Where the last tube of a telescopic boom leaves the middle one, a slide pad is needed on each of the four sides. It stays at the mouth while the tube runs through.

The running tube is 80 mm square outside, with flats 56 mm wide. The middle tube is 100 mm square with a 5 mm wall, and its inner flats are 80 mm wide. Both are cold-formed hollow sections to EN 10219, and coated. A collar with a 100.4 mm opening reaches 8 mm beyond this tube's end. A steel plate with an 86 mm square window is screwed across the collar's face.

One pad carries up to 15 kN, and the sliding tube drags it both ways with about 3 kN. The pads wear, and must be changed from the front without pulling the boom apart. No grease; dust and rain reach the mouth. Volume: 240 a year.

Screws through the pad would need access inside the tubes, so I hold it by its shape. At the front it has a lip 8 mm long and 8.5 mm high. The lip fills the space between the tube's end and the window plate, and takes the drag in both directions: 3 kN on a 75 x 3.8 mm step is about 10.5 MPa. Unscrew the plate and slide it along the tube, and the pad draws out forwards.

Behind the lip the pad is 4.7 mm thick in a nominal 5 mm gap, for 0.3 mm of play. It is 75 mm wide and 100 mm long. The running tube bears on 56 mm of that width, at about 2.7 MPa.

The gap is not 5 mm on every boom. EN 10219 allows 0.8 mm either way on the outside of each tube and 0.5 mm on the middle tube's wall, so the gap runs from 3.7 to 6.3 mm: a pad always 4.7 mm thick could be 1 mm too thick, or have 1.6 mm of play. So the gap is gauged over the coat on each boom, in height and in width, and each pair of pads is milled to 0.3 mm less, which is 3.4 to 6 mm. Both sizes are marked on the boom for spares. The program draws the pad for the nominal gap. The pad is 75 mm wide, not 80, because EN 10219 lets the middle tube's outer corners take up 12 mm each, which leaves an inner flat of 75.2 mm on the smallest tube, and a wider pad rides up on the corners. The lip stops at 8.5 mm because the collar rests on the middle tube's top, so the largest running tube can leave only 9.2 mm under it, less the coats and the 0.3 mm of play. On the thickest pad the lip's step is still 2.5 mm high, and bears 16 MPa.

Acetal runs dry on coated steel. The pad is cut from sheet and milled down behind the lip. A 1.5 mm chamfer at the front leads the tube in when the boom is put together.

CAD program (FreeCAD, mm):

```python
"""Inner front pad."""

import FreeCAD as App
import Part
from FreeCAD import Vector

COLLAR_T, COLLAR_X, PAD_LIP = 25, (921, 956, 991), 8
MOUTHS = [x + COLLAR_T - PAD_LIP for x in COLLAR_X[:2]]  # a tube ends inside its collar, behind the front pads' lips
TUBES = [(120, 5, -180, MOUTHS[0]), (100, 5, -160, MOUTHS[1]), (80, 6, -90, 1200)]  # square, wall, from, to
PAD_L = 100
GAP = 5  # nominal; gauged over the coat on each boom, from 3.7 to 6.3
PAD_T = GAP - 0.3
PAD_LEAD = 1.5
LIP_H = 8.5  # the tightest mouth leaves 9.2, less the coats and the play

stage = 1

size, wall = TUBES[stage][:2]
half_width = size / 2 - 2.5 * wall  # a tube's corner takes up to 2.4 walls (EN 10219)

points = [(-PAD_L, 0), (-PAD_LEAD, 0), (0, PAD_LEAD), (0, LIP_H), (-PAD_LIP, LIP_H), (-PAD_LIP, PAD_T), (-PAD_L, PAD_T)]
profile = Part.makePolygon([Vector(x, -half_width, z) for x, z in points + points[:1]])

result = Part.Face(profile).extrude(Vector(0, 2 * half_width, 0))
Part.show(result)
```
